A folded cable duct of 1.5 mm steel sheet on a motion platform's base is open at both ends, and this part closes one of them. The duct is 115 mm wide and stands 46 mm above the base plate, with its two upper corners cut back 24 mm at 45°. Its ends are cut to lean inward at 45° from the plate. A round bundle of five cables, 14 mm thick, leaves here toward a moving leg, held in a split rubber grommet that needs a 36 mm hole and has a 43 mm flange on both faces. The only load is the slight pull of the cable loop. It is used indoors and in sight, and 600 are made a year.

The opening is plane, so a flat piece closes it and no bend is needed. It is cut by laser from 1.5 mm DC01. That matches the duct's sheet, so the two weld together evenly, and they are powder coated as one.

Measured up the slope, 46 mm of height gives 65 mm. The piece is 63.5 mm high, one sheet thickness less. Its upper corners are cut to follow the duct's shoulders.

The Ø36 hole is centred 32.5 mm up, close to the middle. The grommet's flange then keeps 11 mm to the plate and 9.5 mm to the top edge. Because the face leans at 45°, the bundle comes out pointing up at 45° toward the leg, and does not have to turn up from the floor.

The part in build123d (millimetres):

```python
"""Duct end."""

import math
from build123d import *

BASE_T = 8
SHEET_T = 1.5
DUCT_W = 115
DUCT_TOP = 54
DUCT_SHOULDER = 24
OUTLET_D, OUTLET_UP = 36, 32.5


def outline(corners, plane=Plane.XY):
    """A sketch through corners (x, y), or (x, y, radius) where they are rounded."""
    with BuildSketch(plane) as sketch:
        Polygon(*[c[:2] for c in corners], align=None)
        for x, y, *radius in corners:
            if radius and radius[0]:
                fillet(sketch.vertices().sort_by_distance((x, y, 0))[0], radius[0])
    return sketch.sketch


def panel(plane, corners, t=SHEET_T, holes=()):
    """A flat of sheet, with round holes (x, y, d)."""
    with BuildSketch(plane) as face:
        add(outline(corners))
        for x, y, d in holes:
            with Locations((x, y)):
                Circle(d / 2, mode=Mode.SUBTRACT)
    extrude(face.sketch, t, dir=plane.z_dir)


END_H = (DUCT_TOP - BASE_T) * math.sqrt(2) - SHEET_T
END_SIDE = [(DUCT_W / 2, 0), (DUCT_W / 2, END_H - DUCT_SHOULDER * math.sqrt(2)), (DUCT_W / 2 - DUCT_SHOULDER, END_H)]
DUCT_END_OUTLINE = END_SIDE + [(-x, y) for x, y in reversed(END_SIDE)]

with BuildPart() as end:
    panel(Plane.XY, DUCT_END_OUTLINE, holes=[(0, OUTLET_UP, OUTLET_D)])

result = end.part
```
